At a robot's elbow a flexible conduit brings cables to the forearm. It needs a firm end beside the elbow motor. Datum: the elbow axis and the machined housing face that the motor stands on.

- The motor is 80 mm square, centred on the axis, and far taller than the conduit's end.
- The conduit's fitting has an M20 thread and a lock nut. It points at the housing, 61 mm from the axis, and its seat lies 44 mm above the face. The conduit leaves it 24 mm above that seat.
- Below the fitting the cables spread out to the motor and along the forearm.
- The face has two M5 threads, 66 mm from the axis and 32 mm to either side. It is flat to 82 mm from the axis and 44 mm to either side.
- A snagged conduit pulls sideways with 100 N.
- The motor stays in place when the bracket comes off.
- 300 a year.

The cables need a way out below the fitting, so I fold a channel that is open on three sides, from 2 mm S355MC. Its web stands 80 mm from the axis. The foot turns in toward the motor by 22 mm, and the upper flange by 38 mm. That flange ends 42 mm from the axis, 2 mm clear of the motor, and has a 20.5 mm hole for the fitting.

The foot is 84 mm wide and the upper flange only 40. Both screws lie outside the flange, so a straight key reaches them with the motor and conduit in place. The web tapers between the two widths.

The conduit leaves its fitting 68 mm above the face, and a pull of 100 N there bends the foot with 6.8 N m. Across the screw holes 73 mm of sheet is left, and the stress is about 140 MPa. DC01 can yield at just that, and would leave the foot nothing in hand. S355MC of the same thickness yields at 355 MPa or more, 2.5 times the stress, and still folds at the inside radius of 2 mm.

After folding, the bracket is tumbled, so that its edges don't cut the cables.

The part in build123d (millimetres):

```python
"""Conduit bracket, folded from S355MC. A channel; its web lies under z = 0, its foot stands at y = 0, and x runs along the bends."""

import math
from types import SimpleNamespace as Sizes
from build123d import *

CLEAR = {3: 3.4, 4: 4.5, 5: 5.5, 6: 6.6, 8: 9, 10: 11, 12: 13.5, 14: 15.5, 16: 17.5}
ARM_GLAND_D = 20
CLIP = Sizes(thick=2, foot=84, web=40, depth=44, foot_height=22, height=38, out=80, screws=[(66, -32), (66, 32)], gland=61)


def side(y):
    """Sketch plane with x and z as they stand; it faces -y."""
    return Plane.XZ.offset(-y)


def half_section(*points):
    """Radii and heights, to be revolved about z."""
    with BuildSketch(Plane.XZ) as profile:
        Polygon(*[p for p, q in zip(points, points[1:] + points[:1]) if math.dist(p, q) > 1e-6], align=None)
    return profile.sketch


def outline(plane, *points, corner=0):
    with BuildSketch(plane) as sketch:
        Polygon(*points, align=None)
        if corner:
            fillet(sketch.vertices(), corner)
    return sketch.sketch


def drill(plane, points, *steps, back=False, lead=0, above=0):
    """Stepped holes, (diameter, depth) for each step, into the plane's front or, with back, into its back."""
    way, first = 1 if back else -1, steps[0][0] / 2
    edge, start = [(0, -above), (first + lead, -above), (first + lead, 0)], lead
    for d, depth in steps:
        edge += [(d / 2, start), (d / 2, depth)]
        start = depth
    cutter = Solid.revolve(half_section(*[(r, way * z) for r, z in edge + [(0, start)]]).face(), 360, Axis.Z)
    add([plane.location * Pos(*p) * cutter for p in points], mode=Mode.SUBTRACT)


def flange_on(start, stop, thick, radius, height):
    """Folds a flange down along the sheet's edge from start to stop; the sheet lies to the left, under z = 0, and height is measured outside."""
    way = (Vector(*stop) - Vector(*start)).normalized()
    outer = radius + thick
    with BuildSketch(Plane(Vector(*start), x_dir=way.cross(Vector(0, 0, 1)), z_dir=-way)) as bend:
        with Locations((0, -outer)):
            Circle(outer)
            Circle(radius, mode=Mode.SUBTRACT)
            Rectangle(outer, outer, align=Align.MIN, mode=Mode.INTERSECT)
        with Locations((radius, -height)):
            Rectangle(thick, height - outer, align=Align.MIN)
    extrude(bend.sketch, math.dist(start, stop), dir=way)


c = CLIP
with BuildPart() as clip:
    u, outer = c.foot / 2, 2 * c.thick
    extrude(outline(Plane.XY, (-u, outer), (u, outer), (u, outer + 6), (c.web / 2, c.depth - outer - 6), (c.web / 2, c.depth - outer), (-c.web / 2, c.depth - outer), (-c.web / 2, c.depth - outer - 6), (-u, outer + 6)), -c.thick)
    flange_on((-u, outer), (u, outer), c.thick, c.thick, c.foot_height)
    flange_on((c.web / 2, c.depth - outer), (-c.web / 2, c.depth - outer), c.thick, c.thick, c.height)
    drill(side(0), [(z, x - c.out) for x, z in c.screws], (CLEAR[5], c.thick))
    drill(side(c.depth), [(0, c.gland - c.out)], (ARM_GLAND_D + 0.5, c.thick), back=True)

result = clip.part
```
